When an inkjet wall printer rests, a cover closes over its two print heads. Each head needs a soft seal between itself and the cover, so that nozzles don't dry and a syringe can draw ink through them.

All sizes are centred on one head:
- The head's rim is flat, 46 x 26 mm outside with a 37 x 18 mm opening.
- The nozzle rows fill 34 x 15.6 mm and must never be touched.
- Closed, the cover's flat inner face stops 2 mm from the rim.
- A suction port with a 10 mm flange sits on the cover at the centre.
- The second head is 50 mm away across the short side and has its own seal.
- The cover may sit 0.3 mm off centre.
- The seal meets UV ink and light suction, and stays with the cover.

Quantity: 600 a year.

A ring of soft closed-cell EPDM foam does this: it seals under light pressure and doesn't soak up ink. Neoprene and PVC foams are closed-cell too, but UV ink swells them. The ring is glued to the cover's inner face, so it stays with the cover. It is 3 mm thick, so closing the cover to 2 mm squeezes it by a third.

The window is 38 x 19 mm. That keeps 2 mm from the nozzle rows lengthways and 1.7 mm across, more than the cover's 0.3 mm of play. It also clears the port's flange by 4.5 mm. On the rim it leaves a sealing band 4 mm wide at the ends and 3.5 mm along the sides.

Outside, the ring measures 56 x 36 mm, 5 mm past the rim all round, so the rim always presses into foam and never onto its edge. Two such rings at 50 mm spacing stay 14 mm apart.

It is laser-cut from sheet. For 600 a year that needs no cutting die. The sheet must be EPDM without neoprene: many foams sold as EPDM are blends of the two, and neoprene gives off hydrogen chloride under the laser.

CAD program (CadQuery, mm):

```python
"""Nozzle pad. Closed-cell EPDM foam that seals on one head's rim, 1.7 clear of its nozzles."""

import cadquery as cq

PAD, PAD_WINDOW, PAD_T = (56, 36), (38, 19), 3  # the head's rim squeezes the foam by a third


def rounded(w, h, r):
    return cq.Sketch().rect(w, h).vertices().fillet(r)


# XZ faces -y, so the pad is extruded backwards to rise along +y
result = (
    cq.Workplane("XZ")
    .placeSketch(rounded(*PAD, 4))
    .extrude(-PAD_T)
    .cut(cq.Workplane("XZ").placeSketch(rounded(*PAD_WINDOW, 1.5)).extrude(-PAD_T))
)
```
